Four rubber mounts carry a lamp panel, two at each end of a foot bar. Design the seat for one such pair.

The foot is a steel tube, 60 wide, 40 high, 2 mm wall. Datum: the middle of its end, at the underside. The mounts stand 35 mm beyond the end, one 25 mm outboard and one 95 mm inboard of the foot's centre line. They are 40 mm in diameter, stand level with the foot's underside, and each has an M10 stud, 10 mm long, pointing down.

The panel's roof lies 22 mm below the foot's underside and moves on the rubber, so keep 10 mm free. The panel's visor moves with it: it rises from the roof's outboard edge, 48 mm outboard of the foot's centre line, and leans outward by 30° from upright. A bracket stands 36 mm beyond the mounts' line. Each mount can load its seat with 1 kN, up or down. Half of the seats are mirror images of the others. Rain and vibration; 240 a year.

There are 12 mm of height to use, and the studs are 10 mm long. A 10 mm plate of S355 suits both: the studs screw into tapped M10 holes over their whole length, and no nut hangs down toward the panel.

The plate's inner end is 48 mm wide and lies within the flat of the foot's underside. From there it widens to both mounts; 65 mm of it lap the foot and are welded there. The inboard one sets the stress. It pushes with 1 kN at 65 mm from the foot's edge. Counting only the 57 mm of plate beyond the foot's end, the modulus is 950 mm³ and the stress 68 MPa.

The outline goes 22 mm past each hole's centre, just beyond the mount's radius, and stays 14 mm clear of the bracket. Only the outboard edge, toward the visor, stops at 18 mm. The plate's lower edge lies 12 mm above the roof; at 22 mm it would be 1 mm inboard of the visor's root, and the gap 12 × sin 30° + 1 × cos 30° = 6.9 mm, 3 mm short of the 10 mm. At 18 mm it is 5 mm inboard, and the gap is 12 × sin 30° + 5 × cos 30° = 10.3 mm. The mount overhangs this edge by 2 mm, which it may. Because the plate is flat and tapped right through, the mirror-image seats are the same piece turned over. It is laser cut, then drilled and tapped.

CAD program (CadQuery, mm):

```python
"""Paddle. The origin lies on the mounts' line, 35 mm beyond the foot's end; x points outboard and y away from the foot.
As drawn, the foot's underside is at z = 10."""

import cadquery as cq

PADDLE_T = 10
MOUNT_ROWS = (-95, 25)


def plate(t, *corners):
    """A flat plate on z = 0; a corner's third number is its radius."""
    body = cq.Workplane("XY").polyline([c[:2] for c in corners]).close().extrude(t)
    for c in corners:
        if len(c) > 2:
            body = body.edges(cq.selectors.NearestToPointSelector((c[0], c[1], t / 2))).fillet(c[2])
    return body


inner, outer = MOUNT_ROWS[0] - 22, MOUNT_ROWS[1] + 18  # the outboard edge keeps 10 mm from the visor
part = plate(PADDLE_T, (-24, -100, 5), (24, -100, 5), (outer, -24, 10), (outer, 22, 12), (inner, 22, 12), (inner, -22, 12))
part = part.faces(">Z").workplane(origin=(0, 0, 0)).pushPoints([(x, 0) for x in MOUNT_ROWS]).hole(10)

result = part
```
